- Rear half of the blend between a drone's pod and its left wing.
- Datum: the leading edge of the wing's root section; aft and up in the section's plane. That plane stands 175 mm from the aircraft's middle, and the wing sits 4.5° nose-up to the pod.
- Outboard it meets the wing root: chord 380 mm, 14.5 % thick, 2 % camber. Inboard it is bonded to the pod's rounded shoulder.
- The front half of the blend ends 133 mm aft.
- A 16 mm tube passes through at (245, 4.3).
- It carries a floating electrical socket, centred at (170, 4.3). The flange measures 66 × 15 mm, has screws 56 mm apart and sits 14 mm inboard of the wing's face. The body behind it is 42 × 15 mm. The socket must be free to move 1 mm each way.
- The socket is pushed home each time the wing slides on. There is no flight load.
- Rain and sun. 60 a year.

A skin that curves both ways and a precise seat for a connector would take a formed shell plus a separate bracket. Sintering in PA12 makes them one piece without tooling, which suits 60 a year. It is painted to match.

The body is hollow, with walls of 1.6 mm, and a face of 1.85 mm towards the wing. It is solid over the last 30 mm before the trailing edge, where it thins from 11 mm to 1 mm; two walls would still fit at the thick end of that. The outline swells towards the pod, but under the wing by only 2 to 4 mm where the two meet. That eases the join and does not round it: a nearly square corner stays underneath, and a blunt one of 115° to 135° on top. The inner side is cut to the pod's own surface, less a bond line.

The socket lies in a pocket of 70 × 19 mm. That leaves 2 mm round the flange, more than the 1 mm of float. Its two screws go into 2.2 mm pilot holes in thickened shoulders, which take the push when the wing goes on. Between them the floor is open for the terminals. The tube's hole is 16.1 mm.

CAD program (CadQuery, mm):

```python
"""Left rear fairing.

x runs along the span from the aircraft's middle, so that the wing's face lies at x = -175.
y runs aft and z up from the leading edge of the wing's root section, in that section's plane.
The right-hand part is built first, and then mirrored.
"""

import math
import cadquery as cq

GLUE = 0.07  # bond line between the fairing and the pod
RIM = 0.075  # half the bond line between two shells
PLAY = 0.1  # of a tube, pin or tab in its hole
BUTT = 0.15  # between the end of a skin and what it meets
DRAFT = 2
PLY = 3
PILOT = 2.2  # for a 2.9 tapping screw
POD_ROWS = [(-755, 0, 318, 318, 2, 2), (-740, 33, 290, 341, 2, 2.1), (-705, 65, 272, 364, 2.1, 2.3), (-640, 101, 261, 391, 2.3, 2.7),
            (-550, 130, 258, 421, 2.7, 3.1), (-400, 153, 258, 466, 3, 3.5), (-200, 163, 258, 517, 3.5, 3.5), (30, 160, 259, 554, 4.4, 3.5),
            (200, 156, 260, 557, 4.4, 3.5), (370, 146, 263, 536, 3.8, 3.5), (500, 120, 292, 520, 3, 3), (680, 68, 364, 499, 2.4, 2.5)]
POD_NOSE, POD_NOSE_Z = POD_ROWS[0][0], POD_ROWS[0][2]
POD_RISE = 4.5
WING_ROOT = 175
ROOT_CHORD = 380
WING_THICK, WING_CAMBER, TRAILING = 0.145, 0.02, 1  # section
WING_INCIDENCE = 4.5
WING = cq.Location((0, 10, 515), (1, 0, 0), -WING_INCIDENCE)
PRINT_WALL = 1.4
REAR_JOINER = (16, 1, -245, 245)
REAR_PIN = (245, 4.3)
WING_PLUG = (170, 4.3)
FAIRING_ROWS, FAIRING_SPLIT, FAIRING_FACE = [(150, 4, 8, 2, -1), (135, 14, 30, 5, -3), (105, 20, 45, 6, -5)], 133, 2  # x, and how nose, chord, thickness and height flare
PLUG = (42, 15, 6.5)
PLUG_FLANGE = (66, 2.5)
PLUG_FIX = 28
PLUG_SEATS = 14
PLUG_FLOAT = 1


def blend(rows, y):
    """The row at y, on curves that never overshoot the given rows and close in a round nose."""
    knots = [math.sqrt(r[0] - rows[0][0]) for r in rows]
    s = math.sqrt(max(y - rows[0][0], 0))
    k = min(sum(s >= v for v in knots), len(rows) - 1) - 1
    h, t, out = knots[k + 1] - knots[k], (s - knots[k]) / (knots[k + 1] - knots[k]), []
    for column in list(zip(*rows))[1:]:
        rates = [(b - a) / (q - p) for a, b, p, q in zip(column, column[1:], knots, knots[1:])]
        slopes = [rates[0], *(2 * p * q / (p + q) if p * q > 0 else 0 for p, q in zip(rates, rates[1:])), rates[-1]]
        out.append((1 + 2 * t) * (1 - t) ** 2 * column[k] + t * (1 - t) ** 2 * h * slopes[k] + t * t * (3 - 2 * t) * column[k + 1] + t * t * (t - 1) * h * slopes[k + 1])
    return out


def pod_seam(y):
    return POD_NOSE_Z + (y - POD_NOSE) * math.tan(math.radians(POD_RISE))


def arch(half, seam, top, n, y):
    """The upper half of a section, from +x over the top to -x."""
    high = top - seam
    lean, points = min(math.tan(math.radians(DRAFT)) * abs(high), half / 4), []
    for k in range(17):
        c, s = math.cos(k * math.pi / 16), abs(math.sin(k * math.pi / 16))
        r = (abs(c) ** n + s ** n) ** (-1 / n)
        points.append(cq.Vector((half - lean * r * s) * r * c, y, seam + high * r * s))
    tangents = [cq.Vector(-lean, 0, rise) * (math.pi / 16) for rise in (high, -high)]
    return cq.Edge.makeSpline(points, tangents=tangents, parameters=list(range(17)), scale=False)


def hull():
    """The upper half of the pod, solid."""
    nose, count, wires = POD_NOSE + 0.1, 90, []
    for y in [nose + (POD_ROWS[-1][0] - nose) * math.sin(math.pi / 2 * k / count) ** 2 for k in range(count + 1)]:
        half, _, top, n, _ = blend(POD_ROWS, y)
        edge = arch(half, pod_seam(y) + RIM, top, n, y)
        wires.append(cq.Wire.assembleEdges([edge, cq.Edge.makeLine(edge.endPoint(), edge.startPoint())]))
    return cq.Solid.makeLoft(wires)


def foil_point(s, up, chord, thick, camber=0.0, inset=0.0):
    """A point (aft, high) of a NACA four-digit section; s runs from 0 at the nose to 1 at the trailing edge."""
    def at(v):
        body = 5 * thick * (0.2969 * v - 0.126 * v ** 2 - 0.3516 * v ** 4 + 0.2843 * v ** 6 - 0.1036 * v ** 8) + TRAILING / 2 * v * v
        return cq.Vector(chord * v * v, 4 * camber * v * v * (1 - v * v) + up * body)
    along = (at(s + 1e-4) - at(s - 1e-4)).normalized()
    return at(s) + cq.Vector(along.y, -along.x) * (up * inset)


def foil_edge(station, up, inset=0.0, last=1.0):
    """One side of the section at a station (x, leading edge, chord, thickness, camber, rise)."""
    x, nose, chord, thick, camber, rise = station
    points = [foil_point(last * k / 20, up, chord, thick, camber, inset) for k in range(21)]
    return cq.Edge.makeSpline([cq.Vector(x, nose + p.x, rise + p.y) for p in points], parameters=list(range(21)))


def foil_wire(station, inset=0.0, last=1.0):
    """A whole section, cut off square at the fraction last of its run."""
    top, low = (foil_edge(station, up, inset, last) for up in (1, -1))
    return cq.Wire.assembleEdges([top, cq.Edge.makeLine(top.endPoint(), low.endPoint()), low])


def foil_body(stations, inset=0.0, last=1.0):
    return cq.Solid.makeLoft([foil_wire(station, inset, last) for station in stations])


def fairing_stations():
    nose, chord, thick, camber = 0, ROOT_CHORD, WING_THICK * ROOT_CHORD, WING_CAMBER * ROOT_CHORD
    return [(WING_ROOT - BUTT, nose, chord, thick, camber, 0)] + [(x, nose - ahead, chord + longer, thick + fuller, camber, rise) for x, ahead, longer, fuller, rise in FAIRING_ROWS]


def root_fairing():
    """The blend from the pod's shoulder to the right wing. The root socket lies in a pocket of its face, on two screwed shoulders."""
    stations = fairing_stations()
    room = [(WING_ROOT - FAIRING_FACE, *stations[0][1:]), *stations[1:-1], (stations[-1][0] - 1, *stations[-1][1:])]
    long, wide = PLUG_FLANGE[0] + 4 * PLUG_FLOAT, PLUG[1] + 4 * PLUG_FLOAT
    screws = [(-PLUG_FIX, 0), (PLUG_FIX, 0)]

    def seat(offset=0):
        return cq.Workplane("YZ", origin=(WING_ROOT - PLUG_SEATS + offset, *WING_PLUG))

    return (
        cq.Workplane(obj=foil_body(stations))
        .cut(cq.Workplane(obj=foil_body(room, PRINT_WALL + 0.2, 0.96)))
        .union(seat(-PLY).rect(long + 2 * PRINT_WALL, wide + 2 * PRINT_WALL).extrude(PLY + PLUG_SEATS - FAIRING_FACE / 2))
        .union(seat(-PLY).pushPoints(screws).circle(4).extrude(-5))
        .cut(seat().rect(long, wide).extrude(2 * PLUG_SEATS))
        .cut(seat().rect(PLUG[0] + 4 * PLUG_FLOAT, wide).extrude(2 * PLY, both=True))
        .cut(seat().pushPoints(screws).circle(PILOT / 2).extrude(9, both=True))
        .cut(cq.Workplane(obj=hull().moved(WING.inverse * cq.Location((GLUE, 0, GLUE)))))
        .cut(cq.Workplane("YZ", origin=(WING_ROOT, *REAR_PIN)).circle((REAR_JOINER[0] + PLAY) / 2).extrude(-2 * FAIRING_FACE))
    )


def make_right_rear_fairing():  # in two parts to fit the printer
    rear = cq.Workplane("XY", origin=(0, FAIRING_SPLIT, 0)).box(600, 400, 400, centered=(True, False, True))
    return root_fairing().intersect(rear)


part = make_right_rear_fairing()

result = part.mirror("YZ")
```
